A toothed idler returns a drive belt and turns on this axle between the two arms of a fork. Heights are from the lower arm's upper face.

- The lower arm is 4.8 mm thick with an M5 thread through it. Nothing may stick out below.
- From 0 to 16 mm stand a 3 mm spacer, a 5 mm bearing, a second spacer and a second bearing, all of 8 mm bore. The inner rings are 10.6 mm across, and the outer rings begin at 10.7.
- The upper arm lies from 19 to 25 mm, with a 10 H7 hole. A cover lies close above.
- The belt pulls sideways with up to 280 N at 9.5 mm.
- The idler is in place first. The axle goes in and out from above, with a hand key.
- 720 a year.

Held by its thread alone, the axle would see 280 N x 9.5 mm = 2.7 N m at the thread's 3.9 mm relief, or about 460 MPa. So it is a shoulder screw that both arms hold. Each end then takes about 140 N, and the relief, 2 mm up, sees 48 MPa of bending.

Diameters grow upward so that it drops in from above: M5, a 7.98 mm shank that slips through the bearings, and a 9.97 mm head in the 10 mm hole. The shoulder at 16 mm presses on the inner ring only and clamps rings and spacers against the lower arm. The relief lets the thread screw home, and it lies inside the first spacer, where no bearing needs support.

Both ends stop 0.2 mm inside the fork. A 4 mm hexagon socket, 3.5 deep, takes the key. I choose 303 because it turns and broaches cleanly and needs no plating on the fits.

CAD program (build123d, mm):

```python
"""Idler axle. A shoulder screw: it slips through the bearings, clamps their inner rings and spacers, and its head lies in the fork's upper arm."""

from build123d import *

SEAT = 3
BLOCK_HIGH = 16
PLATE_UNDER = SEAT + BLOCK_HIGH
PLATE_TOP = PLATE_UNDER + 6
BEARING_WIDE = 5
SPACER = 3
BEARING_STACK = 2 * (SPACER + BEARING_WIDE)
AXLE_THREAD = 5
AXLE_SHANK = 7.98
AXLE_HEAD = 9.97
AXLE_RELIEF = (3.9, 2)
AXLE_KEY, AXLE_SOCKET = 4, 3.5
TONGUE_DEEP = 4.8
WAYS = {"+X": (1, 0, 0), "-X": (-1, 0, 0), "+Y": (0, 1, 0), "-Y": (0, -1, 0), "+Z": (0, 0, 1), "-Z": (0, 0, -1)}
DOWN = (Align.CENTER, Align.CENTER, Align.MAX)
CUT = Mode.SUBTRACT
CENTRE = [(0, 0)]


def on(face, level, spot=(0, 0)):
    """A place on the face that looks that way, z pointing out of it; spot holds the other two coordinates."""
    axis, point = "XYZ".index(face[1]), list(spot)
    point.insert(axis, level)
    return Location(Plane(tuple(point), x_dir=WAYS["+X" if axis else "+Y"], z_dir=WAYS[face]))


def drilled(face, level, spots, d, depth):
    with Locations(*[on(face, level, spot) for spot in spots]):
        Cylinder(d / 2, depth, align=DOWN, mode=CUT)


def hexagon(flats, z, height, mode=Mode.ADD):
    with BuildSketch(Plane.XY.offset(z)) as outline:
        RegularPolygon(flats / 2, 6, major_radius=False)
    extrude(outline.sketch, height, mode=mode)


def turned(*points, mode=Mode.ADD):
    """Revolves an outline of (diameter, z) about z."""
    with BuildSketch(Plane.XZ) as outline:
        Polygon(*[(d / 2, z) for d, z in points], align=None)
    revolve(outline.sketch, Axis.Z, mode=mode)


AXLE_TIP, AXLE_TOP = 0.2 - TONGUE_DEEP, PLATE_TOP - 0.2
AXLE_LINE = [
    (AXLE_THREAD - 1, AXLE_TIP), (AXLE_THREAD, AXLE_TIP + 0.5), (AXLE_THREAD, AXLE_RELIEF[1]), (AXLE_SHANK - 0.6, AXLE_RELIEF[1]), (AXLE_SHANK, AXLE_RELIEF[1] + 0.3),
    (AXLE_SHANK, BEARING_STACK), (AXLE_HEAD - 0.4, BEARING_STACK), (AXLE_HEAD, BEARING_STACK + 0.5), (AXLE_HEAD, AXLE_TOP)]

with BuildPart() as piece:
    turned((0, AXLE_TIP), *AXLE_LINE, (0, AXLE_TOP))
    turned((AXLE_RELIEF[0], 0), (AXLE_THREAD, 0), (AXLE_THREAD, AXLE_RELIEF[1]), AXLE_RELIEF, mode=CUT)
    drilled("+Z", AXLE_TOP, CENTRE, AXLE_KEY - 0.1, AXLE_SOCKET + 1.5)
    hexagon(AXLE_KEY, AXLE_TOP, -AXLE_SOCKET, CUT)

result = piece.part
```
